- The rocking lever that presses a slit valve's gate shut. 300 a year; greased, in air, 60 °C.
- Datum: pivot axis, where it crosses the stem axis.
- Pivot: two bronze shoes, bored 16 mm, 15 wide, starting 40.55 mm either side. They slide in rails.
- Stem: 35.05 mm, seated from 22 to 62 mm behind the pivot. The gate loads it with 3.3 kN, 169 mm ahead.
- A 61 mm bellows surrounds the stem ahead of that seat. Its end collar bears there, with M4 threads on 29 x 36.
- Two rollers, 32 x 14 mm, centred 31 either side, move straight from 84 to 73 mm behind the pivot. This must tilt the lever 1.74°, and gate load must not drive them back.
- Between the rollers a crosshead, 47 mm wide, comes to 63 mm behind the pivot. Its four 15 mm springs push forward on 29 x 36.
- Free room: 42 mm either side, except at the pivot, but 38.5 beside the rollers, whose pin also carries a shim and a lock bar; 31.8 above and below, but 27.5 above the roller on one side, where a striker plate on the crosshead passes; 106.5 behind the pivot, to the cylinder when the gate is open.
- Two 6 mm rubber buffers, 36 mm either side, end 11.3 mm ahead of the pivot. The lever's front must press them in by 0.7 mm, which brakes it.

Pivot, stem seat and cams must keep their places under load, so they are one piece. I mill it from 16MnCr5, case-harden it and grind the working faces.

Two arms reach forward round the bellows to the trunnions. A 64 mm recess clears the bellows by 1.5 mm and leaves the arms 8.5 mm thick at their thinnest. Each trunnion carries 5.5 kN, half of 3.3 x (1 + 169/73). At 16 mm diameter that bends its root with about 115 MPa.

Behind the hub, two 14 mm ears match the rollers' width and stand 48 mm apart, clear of the crosshead. Their slots follow an arc of 25 mm radius, which rises 2.55 mm in 11 mm of travel and gives the tilt. The slope falls from 26° to zero, so at the end the gate's load has no component that pushes the rollers back.

Each roller presses with 3.8 kN on a convex flank of 9 mm radius. That is about 1,300 MPa, hence the hard case. Both slots run straight through, so one cut makes them alike.

The model, in FreeCAD:

```python
"""Carrier."""

import math
import FreeCAD as App
import Part
from FreeCAD import Vector

CLAMP = 11
FIT = 0.04
ROOT_R = 1
SIDES = (-1, 1)
CLEAR = {3: 3.4, 4: 4.5, 5: 5.5, 6: 6.6, 8: 9}
BONNET_T = 22
NEST_H = 9
STEM_D = 35
BODY_W = 130
PLATE_T = 18
RAIL_T = 14
RAIL_SUNK = 9
RAIL_END = 5
RAIL_Y = BODY_W / 2 - PLATE_T + RAIL_SUNK
ROLLER_D = 32
ROLLER_W = 14
TRACK_W = ROLLER_D + 0.06
SHOE_L = 24
SHOE_FLANGE_T = 1.4
SHOE_PLAY = 0.05
PIVOT_X = -BONNET_T - RAIL_END - SHOE_L / 2
BELLOWS_L = 27
RING_T = 7
RING_BOSS = 3
COLLAR_T = 11
COLLAR_HOLES = (29, 36)
RING_X = NEST_H - BONNET_T
BELLOWS_X = RING_X - RING_T - RING_BOSS
CARRIER_H, HUB_L, HUB_W, CARRIER_GAP, TRUNNION_D, TRUNNION_L = 52, 40, 76, 64, 16, 15
CARRIER_W = 2 * (RAIL_Y - RAIL_T - SHOE_FLANGE_T - 2 * SHOE_PLAY)
NOSE_H, NOSE_R, ARM_ROOT, EAR_END, EAR_R, EAR_GAP = 26, 10, 10, 5, 20, HUB_W - 2 * ROLLER_W
HUB_X = BELLOWS_X - BELLOWS_L - COLLAR_T
CARRIER_X = HUB_X - HUB_L
LEVER = 73  # pivot to cam roller
CAM_X = PIVOT_X - LEVER
TAIL_X = CAM_X - CLAMP - ROLLER_D / 2 - EAR_END
CAM_R, CAM_RUNOUT = 25, 0.5


def corners(across, up):
    return [(a * across / 2, b * up / 2) for a in SIDES for b in SIDES]


def drilled(d, depth, y=0, z=0):
    return Part.makeCylinder(d / 2, depth, Vector(front, y, z), Vector(-1, 0, 0))


def rounded_block(length, height, x, z):
    """Centred on x and z, with its edges along Y rounded."""
    block = Part.makeBox(length, 2 * CARRIER_H, height, Vector(x - length / 2, -CARRIER_H, z - height / 2))
    return block.makeFillet(ROOT_R, [e for e in block.Edges if e.BoundBox.YLength > CARRIER_H])


def carrier_outline():
    """Seen from the side, about the pivot."""
    tail = TAIL_X - PIVOT_X
    upper = [(SHOE_L / 2, NOSE_H / 2), (HUB_X - PIVOT_X, CARRIER_H / 2), (tail, CARRIER_H / 2)]
    outline = upper + [(x, -y) for x, y in reversed(upper)]
    points = [Vector(x, y, -CARRIER_W / 2) for x, y in outline]
    body = Part.Face(Part.makePolygon(points + points[:1])).extrude(Vector(0, 0, CARRIER_W))
    upright = [e for e in body.Edges if e.BoundBox.ZLength > CARRIER_W / 2]
    body = body.makeFillet(NOSE_R, [e for e in upright if e.CenterOfMass.x > tail + 1])
    return body.makeFillet(EAR_R, [
        e for e in body.Edges
        if e.BoundBox.ZLength > CARRIER_W / 2 and abs(e.CenterOfMass.x - tail) < 0.01
    ])


def cam_slot():
    """The roller lifts the ear along an arc, and stops on its crest."""
    centre = Vector(-LEVER, CAM_R, -HUB_W)

    def at(x, r):
        return centre + Vector(-x, -math.sqrt(CAM_R**2 - x**2), 0) * (r / CAM_R)

    def along(x):
        return Vector(math.sqrt(CAM_R**2 - x**2), -x, 0) * (TRACK_W / 2 / CAM_R)

    start, middle, end = -CAM_RUNOUT, CLAMP / 2, CLAMP
    inner, outer = CAM_R - TRACK_W / 2, CAM_R + TRACK_W / 2
    arcs = [
        Part.Arc(at(start, outer), at(middle, outer), at(end, outer)),
        Part.Arc(at(end, outer), at(end, CAM_R) - along(end), at(end, inner)),
        Part.Arc(at(end, inner), at(middle, inner), at(start, inner)),
        Part.Arc(at(start, inner), at(start, CAM_R) + along(start), at(start, outer)),
    ]
    slot = Part.Face(Part.Wire([arc.toShape() for arc in arcs]))
    return slot.extrude(Vector(0, 0, 2 * HUB_W))


front, rear = HUB_X - PIVOT_X, CARRIER_X - PIVOT_X
room = Part.makeCylinder(CARRIER_GAP / 2, HUB_L, Vector(front, 0, 0), Vector(1, 0, 0))
room = room.makeFillet(ROOT_R, [e for e in room.Edges if abs(e.CenterOfMass.x - front) < 0.01])

trunnion_w = CARRIER_W + 2 * TRUNNION_L
trunnions = Part.makeCylinder((TRUNNION_D - FIT) / 2, trunnion_w, Vector(0, 0, -trunnion_w / 2))
carrier = carrier_outline().fuse(trunnions).removeSplitter()
rims = [
    e for e in carrier.Edges
    if len(e.Vertexes) == 1 and abs(abs(e.CenterOfMass.z) - CARRIER_W / 2) < 0.01
]
carrier = carrier.makeFillet(ROOT_R, rims)

carrier = carrier.cut(rounded_block(LEVER, EAR_GAP, rear - LEVER / 2, 0))
for s in SIDES:
    carrier = carrier.cut(rounded_block(2 * LEVER, HUB_W, front - ARM_ROOT - LEVER, s * HUB_W))
carrier = carrier.cut(cam_slot())
carrier = carrier.cut(room)
carrier = carrier.cut(drilled(STEM_D, HUB_L))
for z, y in corners(*COLLAR_HOLES):
    carrier = carrier.cut(drilled(CLEAR[4], HUB_L, y, z))

result = carrier.removeSplitter()
Part.show(result)
```
